A low transport vehicle carries a drive wheel and a castor on a rocking lever at each side; 400 a year. Measure lengths rearward from the drive axle and heights from the floor. The wheel's gearbox has a 44 mm pilot at height 75 and four M6 threads on a 66 mm circle, at 45 degrees. The pivot's 32 mm boss sits at 136, height 72. The castor's pad is centred at 230, 86 mm long, its top at height 108.

The lever rocks 3 degrees each way between two 30 mm buffers at -110, with faces at heights 56 and 104. The wheel pushes up with 750 N, 34 mm outboard of the lever's middle plane, and the castor with 1,500 N, up to 36 mm inboard of that plane. The floor plate's top is at height 40, open from -56 to 56. The pivot's bracket reaches height 45, within 20 mm of the pivot.

The wheel stands outboard, so the lever is twisted as well as bent. A flat plate of 10 mm mild steel is enough. It is weakest just ahead of the castor's pad, where it is 30 mm high. There the castor bends it with 1,500 x 46/(10 x 30²/6) = 46 MPa and twists it with 1,500 x 36/(0.267 x 30 x 10²) = 67 MPa, together about 125 MPa, just over half its yield.

The outline is laser-cut. The gearbox pilot, its screw holes and the pivot bore are then machined together, because their positions decide how the wheel stands. Both bores have 0.5 mm chamfers, so the pilot and the boss enter easily.

The lower edge stays at 48 mm over the pivot's bracket and drops to 41 mm only where the floor is open. At the rear it rises to a straight edge at 108 mm that sits on the castor's pad. The nose tapers: its upper and lower edges are each tilted 3 degrees, so they meet the buffers flat at the ends of travel. All corners except the two at the pad are rounded to 8 mm.

The model, in FreeCAD:

```python
"""Side rocker arm, drawn lying flat: x runs rearward from the drive axle, y is the height above the floor."""

import math
import FreeCAD as App
import Part
from FreeCAD import Vector

CLEAR = {3: 3.4, 4: 4.5, 5: 5.5, 6: 6.6, 8: 9.0}
LEAD_IN = 0.5


def ring(circle, count, start=0):
    """Points on a bolt circle."""
    return [(circle / 2 * math.cos(math.radians(start + 360 * k / count)), circle / 2 * math.sin(math.radians(start + 360 * k / count))) for k in range(count)]


def about(centres, points):
    """A pattern repeated about each centre."""
    return [(cx + x, cy + y) for cx, cy in centres for x, y in points]


BASE_Z, BASE_T = 32, 8
BASE_TOP = BASE_Z + BASE_T
WHEEL_D = 150
AXLE_Z = WHEEL_D / 2
ARM_T = 10
GEARBOX_PILOT = 44
GEARBOX_SCREWS = ring(66, 4, 45)
PIVOT_Y = 136
PIVOT_Z = 72
ROCK = 3
CASTOR_H = 100
PAD_T = 8
PAD_TOP = CASTOR_H + PAD_T
BUFFER_H = 10
KEEPER_H = 80
KEEPER_T = 6
ARM_FOOT, NOSE_Y = 48, (-90, -134)


def rocked(x, z, pivot, angle):
    """The point of a rocker's arm that comes to (x, z) when the arm has turned through this angle."""
    turn = App.Rotation(Vector(0, 0, 1), -angle)
    p = Vector(pivot, PIVOT_Z, 0) + turn.multVec(Vector(x - pivot, z - PIVOT_Z, 0))
    return p.x, p.y


NOSE = [rocked(y, BASE_TOP + KEEPER_H - KEEPER_T - BUFFER_H, PIVOT_Y, -ROCK) for y in NOSE_Y] + [rocked(y, BASE_TOP + KEEPER_T + BUFFER_H, PIVOT_Y, ROCK) for y in NOSE_Y[::-1]]
SIDE_ARM = [(-30, 41), (36, 41), (56, ARM_FOOT), (158, ARM_FOOT), (184, PAD_TOP), (268, PAD_TOP), (268, 120), (184, 138), (120, 111), (-30, 111), *NOSE]
BOSS_D = 32


def holes(shape, points, d):
    """Holes straight through a plate."""
    return shape.cut([Part.makeCylinder(d / 2, ARM_T + 2, Vector(x, y, -1)) for x, y in points])


def lead_in(shape, points, d, size=LEAD_IN):
    """Chamfers the mouths of bores."""
    cones = []
    for x, y in points:
        cones.append(Part.makeCone(d / 2 - size, d / 2 + size, 2 * size, Vector(x, y, ARM_T - 2 * size)))
        cones.append(Part.makeCone(d / 2 + size, d / 2 - size, 2 * size, Vector(x, y, 0)))
    return shape.cut(cones)


ARM_CORNER_R = 8


def side_arm_plate():
    points = [Vector(x, y, 0) for x, y in SIDE_ARM]
    plate = Part.Face(Part.makePolygon(points + points[:1])).extrude(Vector(0, 0, ARM_T))
    # upright edges, except the two at the castor pad
    corners = [e for e in plate.Edges if abs(e.CenterOfMass.z - ARM_T / 2) < 0.01 and abs(e.CenterOfMass.y - PAD_TOP) > 0.01]
    return plate.makeFillet(ARM_CORNER_R, corners)


SIDE_ARM_HOLES = about([(0, AXLE_Z)], GEARBOX_SCREWS)
SIDE_ARM_BORES = [([(0, AXLE_Z)], GEARBOX_PILOT), ([(PIVOT_Y, PIVOT_Z)], BOSS_D)]

arm = side_arm_plate()
arm = holes(arm, SIDE_ARM_HOLES, CLEAR[6])
for points, d in SIDE_ARM_BORES:
    arm = holes(arm, points, d)
    arm = lead_in(arm, points, d)

result = arm
Part.show(result)
```
